- Ties the ball of a rod end to a levelling plate on a robot's elbow.
- Datum: the plate's outer face. The plate is 25 thick with a 20 mm bore; then come a 5.5 spacer ring and the ball, 25 wide with a 20 mm bore.
- The ball must be clamped hard, so that the rod swings on the ball and not on the pin.
- Rod force: up to 4.2 kN, reversing in every cycle, at the ball's middle.
- Behind the ball there is 19.5 mm before the arm's fork, and no room for a spanner on a second hexagon there. The outer side is open.
- 60 a year.

The rod pulls on an overhang: the ball's middle is 18 beyond the plate. 4.2 kN x 18 = 76 N m bends a 20 mm pin with 97 MPa, reversing, so I turn it from 42CrMo4.

The shank is 19.97, a close fit in plate and ball. A 32 mm head, 6 thick, bears on the plate's outer face. The stack is 25 + 5.5 + 25 = 55.5. The shank stops 5 short of that, so the nut presses on the ball and not on the pin's own shoulder.

The end is M16, with a relief where the thread starts. It stands 9.5 beyond the ball, which suits a thin 8 mm nut and leaves half the space behind it free.

While the nut is tightened the pin has to be held from outside. A 10 mm hexagon socket, 7 deep, is broached in the head, and a pilot hole 10 deep takes the broach's chips.

The part in CadQuery (millimetres):

```python
"""Middle rod pin."""

import math
import cadquery as cq

SLIP = 0.03  # play of a pin in a reamed hole
LEVEL_Y = 140
LEVEL_T = 25
REAR_ROD_Y = 122
EYE_BORE = 20
EYE_BALL = 25
ROD_PIN_HEAD, ROD_PIN_T = 32, 6
PIN_KEY, PIN_SOCKET, PIN_PILOT = 10, 7, (9.8, 10)  # a hexagon socket holds each pin while its nut is turned; the pilot hole takes the broach's chips


def turned(*points):
    """A half section of (diameter, z) corners, to revolve about z."""
    return cq.Workplane("XZ").polyline([(d / 2, z) for d, z in points]).close()


REAR_SPACER = LEVEL_Y - REAR_ROD_Y - EYE_BALL / 2


def nut_end(d, grip):
    """The half section of a pin's M16 end, from a shank of diameter d whose nut seats at grip."""
    return [(d, grip - 5.5), (d - 1, grip - 5), (13.6, grip - 5), (13.6, grip - 1), (16, grip - 1), (16, grip + 8.3), (13.6, grip + 9.5), (0, grip + 9.5)]


ROD_PIN_TOP = [(0, -ROD_PIN_T), (ROD_PIN_HEAD - 2, -ROD_PIN_T), (ROD_PIN_HEAD, 1 - ROD_PIN_T), (ROD_PIN_HEAD, 0)]


def pin_socket(pin):
    pilot_d, pilot_depth = PIN_PILOT
    head = cq.Workplane("XY", origin=(0, 0, -ROD_PIN_T))
    pilot = head.circle(pilot_d / 2).extrude(pilot_depth)
    socket = head.polygon(6, PIN_KEY / math.cos(math.pi / 6)).extrude(PIN_SOCKET)
    return pin.cut(pilot).cut(socket)


plate = LEVEL_T
spacer = REAR_SPACER

d = EYE_BORE - SLIP
pin = turned(*ROD_PIN_TOP, (d, 0), *nut_end(d, plate + spacer + EYE_BALL)).revolve(360, (0, 0), (0, 1))

result = pin_socket(pin)
```
